Two of these fingers close on the filter of a hanging paper cone and draw it out of its stack. With the cone's axis as origin and the jaws shut, x runs along the gripper and y away from the other finger. The gripper's jaw has M3 threads at (40, 8) and (48, 8), and its flat underside is at z 3. The gripper's body begins at x 52. A rubber pad, 16 mm long, 5.5 thick and 6 high, is centred on x 0 and needs a flat backing at y 6. The grip is set to 10 N, but reaches 48 N at full air pressure; each jaw travels 10 mm, and the whole gripper moves up and down at 200 mm/s. Two per machine make 80 a year.

What counts here is low moving mass and a flat seat for the pad. I mill the finger from 6 mm thick 6061, the same height as the pad.

The arm is 10 mm deep where it is screwed on and 7 mm behind the pad, with a rounded step between them that makes room for the rubber. It stops at x 51.5, half a millimetre short of the gripper's body. Two 3.4 mm holes take the M3 screws.

The worst bending is at the first screw: 48 N × 40 mm = 1,920 N mm. With the hole taken off, the section modulus is about 96 mm³, so the stress is 20 MPa. Steel would add mass for no use.

CAD program (build123d, mm):

```python
"""Puller finger. The origin is the cone's axis when the jaws are shut on its filter."""

from build123d import *

X, Y, Z = Vector(1, 0, 0), Vector(0, 1, 0), Vector(0, 0, 1)
CUT = Mode.SUBTRACT


def at(x=0, y=0, z=0, up=Z, along=None):
    """A place whose own z points up and whose own x points along."""
    return Location(Plane((x, y, z), x_dir=along if along is not None else Y if abs(up.X) > 0.9 else X, z_dir=up))


CLEAR = {3: 3.4, 4: 4.5, 5: 5.5, 6: 6.6, 8: 9}
GRIPPER_X = 52
JAW_HOLES = [(-4, 0), (-12, 0)]
JAW_Y = 8


def outline(points, plane=Plane.XY):
    """A sketch through corners (x, y) or (x, y, radius)."""
    with BuildSketch(plane) as sketch:
        Polygon(*[p[:2] for p in points], align=None)
        for x, y, radius in (p for p in points if len(p) == 3):
            fillet(sketch.vertices().sort_by_distance((x, y, 0))[0], radius)
    return sketch.sketch


def slab(points, thickness, plane=Plane.XY, mode=Mode.ADD):
    extrude(outline(points, plane), thickness, dir=plane.z_dir, mode=mode)


def on(points, z):
    return [(x, y, z) for x, y in points]


def rods(starts, d, length, way=Z, mode=Mode.ADD):
    with Locations(*[at(*start, way) for start in starts]):
        Cylinder(d / 2, length, align=(Align.CENTER, Align.CENTER, Align.MIN), mode=mode)


def drill(mouths, d, depth, way=-Z):
    rods(mouths, d, depth, way, CUT)


FINGER_HOLES, PAD_T, PAD_H = [(GRIPPER_X + x, JAW_Y) for x, _ in JAW_HOLES], 6, 6

with BuildPart() as part:
    slab([(-8, PAD_T), (12, PAD_T, 6), (20, 3, 6), (GRIPPER_X - 0.5, 3), (GRIPPER_X - 0.5, 13), (-8, 13, 4)], PAD_H, Plane.XY.offset(-PAD_H / 2))
    drill(on(FINGER_HOLES, PAD_H / 2), CLEAR[3], PAD_H)

result = part.part
```
